A rack on the side of a garden bench holds hand tools by the loops or holes in their handles. Design one hook; three are used on each rack, 75 mm apart.

- It is attached to a vertical mild steel plate, 1.9 mm thick and 32 mm high. Its top is 10 mm below the plate's upper edge.
- It must take a loop or handle up to 22 mm thick.
- Tools must not slip off when someone brushes past.
- Load 20 N, hanging in the lowest part.
- No sharp ends at hand height.
- Rain, and scraping by metal tools.
- 9,000 a year.

Bent wire is the simplest hook at this number. I use 4 mm mild steel, S235, which welds readily to the plate.

The shank runs straight down for 34 mm. Its first 22 mm lie on the plate and give a long weld on a thin wire. A half circle of 15 mm radius follows, leaving 26 mm between the wires for the handle. The tip then rises another 6 mm, so a loop must lift 19 mm from the bottom to come off.

A 20 N load in the bottom of the bend acts 15 mm from the shank: 300 Nmm, or 48 N/mm² in the wire. Caught on the tip it would make 95 N/mm², still far below the yield of 235.

Both ends have a 0.5 mm chamfer. Bending needs only one radius. The hook is welded first and powder coated together with its plate.

The model, in CadQuery:

```python
"""Hook."""

import cadquery as cq

EDGE = 0.5
HOOK_D = 4
HOOK_R = 15
HOOK_SHANK = 34
HOOK_TIP = 6

path = (
    cq.Workplane("XZ")
    .moveTo(0, 0)
    .lineTo(0, -HOOK_SHANK)
    .threePointArc((HOOK_R, -HOOK_SHANK - HOOK_R), (2 * HOOK_R, -HOOK_SHANK))
    .lineTo(2 * HOOK_R, HOOK_TIP - HOOK_SHANK)
)

result = (
    cq.Workplane("XY")
    .circle(HOOK_D / 2)
    .sweep(path)
    .faces("%PLANE")
    .edges()
    .chamfer(EDGE)
)
```
